Welding current must not flow through the tail bearing of a turning table. The bearing sits in a UCP208 pillow block whose foot is 54 × 184 mm. It is bolted down on a steel post top of 62 × 184 mm by two M12 screws, 137 mm apart. The screws are already insulated from the block; what is missing is insulation between the block's foot and the post. The joint sees welding voltage, under 100 V, and grinding dust. It carries about 0.75 kN from table and work, plus some 20 kN of clamping force from each screw, and must keep the bearing's height. With two per machine, 600 are needed a year.

A rubber or soft plastic pad would insulate, but it would creep under the screws and let the bearing sink. Phenolic laminate stays stiff. 40 kN over the block's foot, about 9,200 mm² without its slots, is only 4.3 MPa.

The sheet is 3 mm thick, far more than the voltage needs, and robust to handle. It covers the whole post top, 62 × 184 mm, so it stands out 4 mm beyond the block on both long sides and dust has to bridge a longer path. At the two ends block and post are flush, and the path is just the 3 mm edge; that is the place to keep clean.

Two 13.5 mm holes pass the screws. They can touch the pad, since they are at the post's potential. The outline and holes are milled in one go, and the corners have a 3 mm radius. A laser won't do: it chars phenolic laminate, and the char conducts, on the very edges that must insulate.

The part in build123d (millimetres):

```python
"""Block insulator."""

import math
from typing import NamedTuple
from build123d import *

RISE = 9  # how far above a machined face the cutter clears
LEAD_IN = 0.5
PITCH = {3: 0.5, 4: 0.7, 5: 0.8, 6: 1, 8: 1.25, 10: 1.5, 12: 1.75, 16: 2, 20: 1.5}  # M20 is the fine thread
CLEARANCE = {3: 3.4, 4: 4.5, 5: 5.5, 6: 6.6, 8: 9, 10: 11, 12: 13.5, 16: 18}
WAYS = {"+X": Vector(1, 0, 0), "-X": Vector(-1, 0, 0), "+Y": Vector(0, 1, 0), "-Y": Vector(0, -1, 0), "+Z": Vector(0, 0, 1), "-Z": Vector(0, 0, -1)}
ORIGIN = (0, 0, 0)


def facing(point, way):
    """The plane through a point that looks along an axis."""
    return Plane(point, x_dir=WAYS["+Y" if "X" in way else "+X"], z_dir=WAYS[way])


def seat(point, way, turn=0):
    """The place of a piece whose own z lies along way."""
    return facing(point, way).location * Rot(0, 0, turn)


def ring(centre, way, circle, count, start=None):
    """Points on a bolt circle, the first half a step round from the plane's x axis unless a start angle is given."""
    first = 180 / count if start is None else start
    return [(seat(centre, way, first + 360 * k / count) * Pos(circle / 2, 0)).position for k in range(count)]


def machine(cuts):
    """Takes machined features out of the part that is being built."""
    cutters = []
    for cut in cuts:
        above = RISE if cut.kind in ("face", "spot") else 0
        if isinstance(cut.size, tuple):
            with BuildSketch(*[facing(p, cut.way).offset(-cut.depth) for p in cut.points]) as floor:
                RectangleRounded(*cut.size)
            cutters += [Solid.extrude(face, WAYS[cut.way] * (cut.depth + above)) for face in floor.sketch.faces()]
            continue
        r = cut.size / 2
        wall = [(r, above), (r, -cut.depth), (0, -cut.depth)]
        if cut.kind in ("seat", "way"):
            wall[:1] = [(r + LEAD_IN, 0), (r, -LEAD_IN)]
        if cut.kind == "tap":
            minor, end = r - PITCH[cut.size] / 2, -cut.depth - 2 * PITCH[cut.size]
            wall[2:] = [(minor, -cut.depth), (minor, end), (0, end - minor * math.tan(math.radians(20)))]
        half = Face(Wire.make_polygon([(x, 0, z) for x, z in [(0, above), *wall]]))
        cutters += [seat(p, cut.way) * Solid.revolve(half, 360, Axis.Z) for p in cut.points]
    if cutters:
        add(cutters, mode=Mode.SUBTRACT)


def outline(corners, plane=Plane.XY):
    """A sketch through corners (u, v) or (u, v, radius)."""
    with BuildSketch(plane) as sketch:
        with BuildLine():
            Polyline(*[c[:2] for c in corners], close=True)
        make_face()
        for corner in corners:
            if len(corner) > 2:
                fillet(sketch.vertices().sort_by_distance((*corner[:2], 0))[0], corner[2])
    return sketch.sketch


class Sheet(NamedTuple):
    """A flat piece cut from sheet, on z = 0."""

    thickness: float
    shape: object  # a diameter, corners, or a function that gives the sketch
    holes: list = []  # x, y and a diameter, or x, y, width, height and corner radius
    drilled: list = []
    flanges: list = []
    radius: float = 0

    def blank(self):
        with BuildSketch() as sketch:
            if isinstance(self.shape, int):
                Circle(self.shape / 2)
            else:
                add(self.shape() if callable(self.shape) else outline(self.shape))
            for x, y, *size in self.holes:
                with Locations((x, y)):
                    RectangleRounded(*size, mode=Mode.SUBTRACT) if size[1:] else Circle(size[0] / 2, mode=Mode.SUBTRACT)
        return sketch.sketch


def oblong(width, height, radius=3):
    return [(u * width / 2, v * height / 2, radius) for u, v in ((-1, -1), (1, -1), (1, 1), (-1, 1))]


def pierced(points, *size):
    return [(p.X, p.Y, *size) for p in points]


BLOCK_SCREWS = 137
BLOCK_PAD = Sheet(3, oblong(62, 184), pierced(ring(ORIGIN, "+Z", BLOCK_SCREWS, 2), CLEARANCE[12]))
sheet = BLOCK_PAD

t, r = sheet.thickness, sheet.radius
with BuildPart() as piece:
    extrude(sheet.blank(), t, dir=WAYS["+Z"])
    for flange in sheet.flanges:
        root, length = flange.root(), math.dist(flange.start, flange.end)
        upright = Plane(root.origin, x_dir=root.x_dir, z_dir=-root.y_dir)
        revolve(outline([(0, 0), (length, 0), (length, t), (0, t)], upright), Axis(root.origin + (0, 0, t + r), -root.x_dir), 90)
        extrude(outline([(u, v + t + r, *rest) for u, v, *rest in flange.corners], upright.offset(r)), t, dir=upright.z_dir)
    machine(sheet.drilled)

result = piece.part
```
